At the rear of a bench robot's base, this housing holds two round cable sockets with metal shells, one of them for 200 V, where a user plugs in and may tug with 100 N. With x from the waist axis and heights from the base plate's top, it stands on two 4.5 mm holes for M4 screws from below at x = 86, y = ±27 mm, closes an opening in the 183 mm barrel that is 77 mm wide and 88.3 mm high, and must stay inside the plate's edge at x = 100. Each socket needs a 28.5 mm bore and four M3 screws on a 27 mm square, has a flange 33 mm square, reaches 12 mm inward and takes a plug whose ring is 35.3 mm across; leads leave toward the barrel, and 120 housings are needed a year.

I mill it from 6061-T6 plate as a tray that is open toward the barrel, so the leads need no holes of their own. Outside it is 76 mm wide, 88 high and 21 deep, which fills the opening and ends 3 mm inside the plate's edge.

The sockets sit one above the other, 24 and 68 mm up. Their 44 mm spacing leaves 8.7 mm between the coupling rings. The front wall is 4 mm, to give the M3 screws a thread. The sides and top, which carry little, are 3 mm.

The foot is 8.5 mm thick, because the M4 screws are threaded into it. A 100 N tug at the upper socket tips the box about its chamfered front edge, 10 mm from the screws: 100 × 68 / 10 / 2 = 340 N on each, which M4 takes easily.

The pocket's corners have a 7 mm radius for a stiff cutter. The box is anodised, but not under its foot, which earths it to the base plate, nor on the front under the sockets' flanges, where it earths their metal shells. Both places are masked.

The part in FreeCAD (millimetres):

```python
"""Socket box. x counts from the waist axis, and z from the base plate's underside, 12 mm below its top."""

import FreeCAD as App
import Part
from FreeCAD import Vector

LEAD = 0.5  # lead-in chamfer
EDGE = 1  # chamfer round the front face
POCKET_R = 7  # corners of milled pockets
PLATE_T = 12
BOX_X, BOX_W, BOX_TOP, BOX_WALL = (76, 97), 76, 100, 4
BOX_FOOT, BOX_SIDE = 8.5, 3  # its lower wall, and the other three
BOX_SCREWS = [(86, -27), (86, 27)]
SOCKET_Z = (80, 36)
SOCKET_BORE = 28.5
SOCKET_HOLES = 13.5
ALONG_X = Vector(1, 0, 0)


def corners(x, y, at=(0, 0)):
    return moved([(sx * x, sy * y) for sx in (-1, 1) for sy in (-1, 1)], at)


def moved(points, by):
    return [(x + by[0], y + by[1]) for x, y in points]


def size(span):
    return span[1] - span[0]


def block(x, y, z, r):
    """A box between three spans, its edges along x rounded by r."""
    body = Part.makeBox(size(x), size(y), size(z), Vector(x[0], y[0], z[0]))
    return body.makeFillet(r, [e for e in body.Edges if e.BoundBox.XLength > size(x) / 2])


def about(width):
    return -width / 2, width / 2


def drill(points, d, span):
    """Holes along x, at points in y and z."""
    return [Part.makeCylinder(d / 2, size(span), Vector(span[0], y, z), ALONG_X) for y, z in points]


def flare(points, d, depth, x):
    """A 45 degree mouth on holes that go back from x."""
    return [Part.makeCone(d / 2 + depth, d / 2, depth, Vector(x, y, z), -ALONG_X) for y, z in points]


def seat(points, d, span, lead=LEAD):
    """A bore with a lead-in at span[1]."""
    return drill(points, d, span) + flare(points, d, lead, span[1])


SOCKET_POINTS = [(0, z) for z in SOCKET_Z]
SOCKET_SCREWS = [p for at in SOCKET_POINTS for p in corners(SOCKET_HOLES, SOCKET_HOLES, at)]

box = block(BOX_X, about(BOX_W), (PLATE_T, BOX_TOP), 2)
box = box.makeChamfer(EDGE, [e for e in box.Edges if e.CenterOfMass.x > BOX_X[1] - 0.01])
box = box.cut(block((BOX_X[0], BOX_X[1] - BOX_WALL), about(BOX_W - 2 * BOX_SIDE), (PLATE_T + BOX_FOOT, BOX_TOP - BOX_SIDE), POCKET_R))
for hole in seat(SOCKET_POINTS, SOCKET_BORE, BOX_X):
    box = box.cut(hole)
for hole in drill(SOCKET_SCREWS, 3, (BOX_X[1] - BOX_WALL, BOX_X[1])):
    box = box.cut(hole)
for x, y in BOX_SCREWS:
    box = box.cut(Part.makeCylinder(4 / 2, BOX_FOOT + 2, Vector(x, y, PLATE_T)))

result = box.removeSplitter()
Part.show(result)
```
